This is a steering surface for a torpedo-shaped underwater vehicle, used in three places on the tail; 6 a year. Heights are from the hull's axis, lengths from the fin's shaft.

- Shaft: 12.5 mm in diameter, with two flats 9 mm apart that face the fin's sides, from 178 to 240 mm. An M4 thread crosses the flats at 192 mm.
- Skin: radius 177.8 mm up to 40 mm ahead of the shaft, then curving inwards on a 505 mm arc.
- A tunnel mouth begins 64 mm behind the shaft; the root must not cover it.
- A doorway limits the reach to 400 mm.
- It swings 30° each way, and must give at least 12 N sideways at 1.5 m/s. The drive sustains 1 N m.
- Someone may push the trailing edge with 100 N, 304 mm up and 78 mm back.

Six curved fins a year, each with a shaped socket, suit sintered PA12; they are sanded and painted. The section is a symmetric foil, since it steers both ways, and tapers from about 18 mm thick at the root to 11 mm at the tip, 324 mm from the axis. The trailing edge is about 1.5 mm thick.

The exposed area is 0.0158 m², which gives about 14 N at 1.5 m/s (coefficient 0.8). The shaft lies at 30% of the mid-span chord, so even a stalled fin asks only about 0.4 N m. The trailing edge sweeps back from a root that stops short of the tunnel mouth, and the root follows the skin 2.5 mm off it.

A 61 mm socket with two flats carries the 7.8 N m of a push at about 10 MPa in the nylon. Its 0.3 mm play lies on one side, as the countersunk M4 screw draws the other down on its flat.

CAD program (CadQuery, mm):

```python
"""Fin."""

import math
import cadquery as cq

HULL_R = 177.8
TUBE_X = 509
TUBE_LEN = 782
TUBE_END = TUBE_X + TUBE_LEN
TAIL_X, TAIL_RADIUS, TAIL_END = 1440, 505, 1789
SEAL_LEAD = 2
FIN_X = 1480
FIN_GAP = 2.5
FIN_ROOT, FIN_TIP = (160, -55, 60, 19), (324, -13, 88, 11)  # z, leading edge, trailing edge, thickness
STUB_T = 17
FIN_SHAFT_END = 240
FIN_TRACK_END = 176
TANG_D, TANG_FLATS, TANG_Z, FIN_SOCKET_PLAY = 12.5, 9, FIN_TRACK_END + SEAL_LEAD, 0.3  # two flats carry the fin's torque along its whole socket
FIN_SCREW_Z, FIN_SCREW_SEAT = 192, 8.3
CLEAR = {3: 3.4, 4: 4.5, 5: 5.5, 6: 6.6, 8: 9, 10: 11}
SUNK_D = 9.2


def skin_radius(x, inset=0):
    return HULL_R - TAIL_RADIUS + math.sqrt((TAIL_RADIUS - inset) ** 2 - max(x - TAIL_X, 0) ** 2)


def sunk(depth, d=CLEAR[4], mouth=SUNK_D):
    points = [(0, 3), (mouth / 2, 3), (mouth / 2, 0), (d / 2, (d - mouth) / 2), (d / 2, -depth), (0, -depth)]
    return cq.Workplane("XZ").polyline(points).close().revolve(360, (0, 0, 0), (0, 1, 0))


def foil(z, lead, trail, thickness):
    """A symmetric NACA section with a blunt trailing edge."""
    ts = (0.01, 0.04, 0.1, 0.2, 0.3, 0.45, 0.6, 0.8, 1)
    side = [(lead + t * (trail - lead), 5 * thickness * (0.2969 * t**0.5 - 0.126 * t - 0.3516 * t**2 + 0.2843 * t**3 - 0.1015 * t**4) + 0.6 * t) for t in ts]
    outline = [*side[::-1], (lead, 0), *[(x, -y) for x, y in side]]
    return cq.Workplane("XY", origin=(0, 0, z)).spline(outline).close().val()


def under_fin():
    """The hull's outline with the gap that a fin's root keeps."""
    middle = (TAIL_X + TAIL_END) / 2
    return (
        cq.Workplane("XZ", origin=(-FIN_X, 0, 0))
        .moveTo(TAIL_END, 0)
        .lineTo(TUBE_END, 0)
        .lineTo(TUBE_END, HULL_R + FIN_GAP)
        .lineTo(TAIL_X, HULL_R + FIN_GAP)
        .threePointArc((middle, skin_radius(middle, -FIN_GAP)), (TAIL_END, skin_radius(TAIL_END, -FIN_GAP)))
        .close()
        .extrude(STUB_T, both=True)
    )


def shaft_socket(end):
    """The screw draws the fin's wall down on one flat, so the play lies at the other."""
    length = end - FIN_ROOT[0] + 0.5
    flats = cq.Workplane("XY", origin=(0, -TANG_FLATS / 2, FIN_ROOT[0])).box(
        2 * TANG_D, TANG_FLATS + FIN_SOCKET_PLAY, length, centered=(True, False, False)
    )
    return (
        cq.Workplane("XY", origin=(0, 0, FIN_ROOT[0]))
        .circle((TANG_D + FIN_SOCKET_PLAY) / 2)
        .extrude(length)
        .intersect(flats)
    )


lead_in = sunk(2, TANG_FLATS - 1, TANG_D - 1).rotate((0, 0, 0), (1, 0, 0), 180).translate((0, 0, TANG_Z + 0.5))
fin_screw = sunk(FIN_SCREW_SEAT).rotate((0, 0, 0), (1, 0, 0), 90).translate((0, -FIN_SCREW_SEAT, FIN_SCREW_Z))

fin = (
    cq.Workplane(obj=cq.Solid.makeLoft([foil(*FIN_ROOT), foil(*FIN_TIP)]))
    .cut(under_fin())
    .cut(shaft_socket(FIN_SHAFT_END))
    .cut(lead_in)
    .cut(fin_screw)
)

result = fin
```
